- Closes the top of a signal light tower against water jets (IP66), and comes off by hand when a level is added.
- Sits on the top level's spigot. Heights from its shoulder, which is 42.2 across: spigot 34.6 across, 12.9 high, with a moulding scar up to 0.5 mm proud on top; foot 37.1 across, 2 high.
- Three lugs, 37 across, at 90°, 200° and 340°, heights 6 to 9.8, each ±10° with 3 mm end radii. A ramp under each one's anticlockwise end, rising 0.75 mm in 3.6 mm, draws the cap down on the O-ring.
- A sprung nub at 277°, radius 18.1, heights 3.2 to 9.6, must click home.
- O-ring 36.5 x 1.5 round the foot, to be squeezed by 20%; it pushes up with 120 N.
- Locks in 30° clockwise, at about 1.4 N m, perhaps with a wet hand.
- At most 50 mm across; -25 to +50 °C.
- Moulds have no lifters. 50,000 a year.

Grip and seal shape this piece. It is a polycarbonate moulding from a two-plate tool, 43.5 mm across and 15.5 high.

For a wet hand, 120 shallow grooves run up the skirt. They follow the mould's draw, so they need no slides.

Inside, the socket leaves 0.15 mm a side round spigot and foot. Its ceiling is 13.6 mm up, so the scar on the spigot has 0.2 mm to spare, and the top is 2 mm thick. The gland is 1.2 mm high, which squeezes the 1.5 mm ring by 20%. The rim stops 0.1 mm above the shoulder, so the ring's push keeps the ledges tight on the lugs.

The ways in for the lugs are moulded. The locking legs are undercuts that the tool cannot release, so a T-slot cutter opens them afterwards; their 3 mm end radius matches the lugs and stops the turn. A small rib at the nub's pocket gives the click.

CAD program (CadQuery, mm):

```python
"""Cap."""

from math import cos, degrees, radians, sin, tan
import cadquery as cq

DRAFT = 0.6
STEP_DRAFT = 0.03  # mm, on the walls of low steps
PLAY = 0.15
TUBE_R = 20.0
CAP_R, CAP_H, CAP_BEVEL, CAP_BLEND = 21.75, 15.6, 3.2, 2.0
CAP_RIBS, RIB_GAP, RIB_DEPTH = 120, 0.8, 0.25
HEADROOM = 0.7  # for the moulding scar on top of the spigot
TWIST, ENTRY_PLAY = 30, 1.5  # degrees to lock; degrees to spare on each side of a lug's way in
SPIGOT_R = 17.3
SPIGOT_H = 12.9
PILOT_R, PILOT_H = 18.55, 2.0  # the spigot's foot centres the collar and carries the O-ring
SOCKET_R, RECESS_R = SPIGOT_R + PLAY, PILOT_R + PLAY
BAND_Z, RECESS_TOP = PILOT_H + 0.2, 10.0  # the band of the collar that holds the L-shaped recesses
LUGS = (90, 200, 340)  # the spigot's lugs, unevenly spaced: the cap goes on one way round only
LUG_R = 18.5
LUG_Z = 6.0
LUG_ARC = 10
LUG_END_R = 3.0
LUG_PATH_R, WAY_ARC = RECESS_R - LUG_END_R, LUG_ARC + 9 + ENTRY_PLAY
LEDGE_Z = LUG_Z + 0.04  # what lugs and ledges give under the seal's load
RIM_GAP = 0.1  # a collar's rim clears the shoulder, so that the O-ring alone presses the ledges against the lugs
GLAND_R, GLAND_H = 20.4, 1.2
NUB_ANGLE, NUB_R, NUB_TIP = 277, 18.1, 0.5
HOLD_FLANK, RIB_RAMP, RIB_CREST = 75, 10, 0.5  # the flanks' degrees from the tangent


def lean(height, angle=DRAFT):
    return height * tan(radians(angle))


def socket_r(z):
    return SOCKET_R - lean(z - BAND_Z)


def polar(r, angle):
    return cq.Vector(r * cos(radians(angle)), r * sin(radians(angle)), 0)


def turned(*points):
    """An outline of (r, z) or (r, z, corner radius), revolved about the axis."""
    corners = [point[:2] for point in points]
    outline = cq.Sketch().polygon(corners + corners[:1])
    for r, z, radius in (point for point in points if len(point) == 3):
        outline = outline.reset().vertices(cq.selectors.NearestToPointSelector((r, z, 0))).fillet(radius)
    return cq.Workplane("XZ").placeSketch(outline.reset()).revolve(360, (0, 0, 0), (0, 1, 0))


def tracks(plane, start, end):
    """At each lug, a curved stretch with round ends between two angles from its middle."""
    inner, outer = LUG_PATH_R - LUG_END_R, LUG_PATH_R + LUG_END_R
    for angle in LUGS:
        a, b = angle + start, angle + end
        middle = (a + b) / 2
        first = polar(inner, a)
        plane = (
            plane.moveTo(first.x, first.y)
            .threePointArc(polar(inner, middle), polar(inner, b))
            .threePointArc(polar(LUG_PATH_R, b) + polar(LUG_END_R, b + 90), polar(outer, b))
            .threePointArc(polar(outer, middle), polar(outer, a))
            .threePointArc(polar(LUG_PATH_R, a) + polar(LUG_END_R, a - 90), first)
            .close()
        )
    return plane


def nub_outline(play=0):
    """The detent's nub from above: a steep flank that holds, and a flat one that leads in."""
    rise = 1.3
    corners = (NUB_R - rise, -rise / tan(radians(HOLD_FLANK)) - play), (NUB_R, -play), (NUB_R, NUB_TIP + 3 * play), (NUB_R - rise, NUB_TIP + rise + 3 * play)
    return [polar(x + play, NUB_ANGLE) + polar(y, NUB_ANGLE + 90) for x, y in corners]


def socket(depth, corner):
    """The room in a collar, over a shoulder at z = 0: the gap under its rim, the O-ring's gland, the pilot's seat, the bore and its recesses."""
    crest = polar(SOCKET_R - 0.1, NUB_ANGLE - degrees((RIB_CREST + 0.1) / SOCKET_R))
    room = turned((0, 0), (CAP_R + 1, 0), (CAP_R + 1, RIM_GAP), (GLAND_R + STEP_DRAFT, RIM_GAP), (GLAND_R, GLAND_H, 0.2),
                  (RECESS_R + STEP_DRAFT, GLAND_H), (RECESS_R, BAND_Z), (SOCKET_R, BAND_Z), (socket_r(depth), depth, corner), (0, depth))

    # the ways in for lugs and nub, and the nub's pocket behind the detent's rib
    centre = cq.Vector(0, 0, 0)
    nub_way = (
        cq.Sketch()
        .polygon([centre, polar(2 * TUBE_R, NUB_ANGLE - TWIST - 2 * ENTRY_PLAY),
                  crest + polar(TUBE_R / 2, NUB_ANGLE - 90 + RIB_RAMP), crest, centre])
        .circle(LUG_R, mode="i")
    )
    band = cq.Workplane("XY", origin=(0, 0, BAND_Z))
    room = room.union(band.placeSketch(nub_way).extrude(RECESS_TOP - BAND_Z, taper=DRAFT))

    ways = cq.Workplane("XY", origin=(0, 0, BAND_Z))
    for angle in LUGS:
        middle = angle - TWIST
        first = polar(10, middle - WAY_ARC)
        ways = (
            ways.moveTo(first.x, first.y)
            .lineTo(*polar(RECESS_R, middle - WAY_ARC).toTuple()[:2])
            .threePointArc(polar(RECESS_R, middle), polar(RECESS_R, middle + WAY_ARC))
            .lineTo(*polar(10, middle + WAY_ARC).toTuple()[:2])
            .close()
        )
    ways = ways.polyline(nub_outline(play=0.12)).close()
    room = room.union(ways.extrude(RECESS_TOP - BAND_Z, taper=DRAFT))

    legs = tracks(cq.Workplane("XY", origin=(0, 0, LEDGE_Z)), -TWIST + LUG_ARC, LUG_ARC)
    return room.union(legs.extrude(RECESS_TOP - LEDGE_Z))


def make_cap():
    skirt_r = CAP_R - lean(CAP_H - CAP_BEVEL)
    cap = turned((0, 0), (CAP_R, 0), (skirt_r, CAP_H - CAP_BEVEL), (skirt_r - CAP_BEVEL, CAP_H, CAP_BLEND), (0, CAP_H))
    notch = cq.Wire.makePolygon(
        [cq.Vector(CAP_R - RIB_DEPTH, 0, 0), cq.Vector(CAP_R + RIB_DEPTH, -RIB_GAP, 0), cq.Vector(CAP_R + RIB_DEPTH, RIB_GAP, 0)],
        close=True,
    )
    groove = cq.Solid.extrudeLinear(cq.Face.makeFromWires(notch), cq.Vector(-lean(CAP_H, 0.8), 0, CAP_H))
    grooves = cq.Workplane("XY").polarArray(0, 0, 360, CAP_RIBS).eachpoint(lambda loc: groove.moved(loc))
    return cap.cut(grooves).cut(socket(SPIGOT_H + HEADROOM, corner=0.8))


result = make_cap()
```
